- Closes the gap between a robot's force sensor and the tool housing below it against dust and splashes, IP54.
- Gap: 1.4 mm between two flat faces, both Ø57 outside.
- The sensor's face has slots out to Ø43.8, which must stay free to move, and six screw heads in Ø5 counterbores on Ø49.5.
- The housing shifts by hundredths of a millimetre under load. The sensor measures up to 200 N and 7 N m through its hub, and whatever passes through this part is lost to the reading.
- Fitted once, when the tool end is assembled; 400 a year.

The danger is a seal that carries load past the sensor. A rubber ring pressed into this gap would be a stiff second path, so I use soft closed-cell foam, which fills the gap and pushes back little. Open-cell foam would be softer still, but pressed this lightly it lets water through.

The ring is 2 mm thick and is pressed to 1.4, by 30%. That takes up the tolerances of both faces and still leaves it soft.

Its bore is Ø44, just outside the slots, so it lies only on the sensor's fixed rim. The outside is Ø55.5, which keeps the edge 0.75 mm inside the Ø57 outline when the foam bulges. The band between is 5.75 mm wide and covers the screw heads.

A laser cuts it from sheet, without a tool.

The model, in CadQuery:

```python
"""Sensor seal."""

import cadquery as cq

WRIST_D = 57
SENSOR_BORE = 44
SEAL_T = 2

seal = (
    cq.Workplane("XY")
    .circle((WRIST_D - 1.5) / 2)
    .circle(SENSOR_BORE / 2)
    .extrude(SEAL_T)
)

result = seal
```
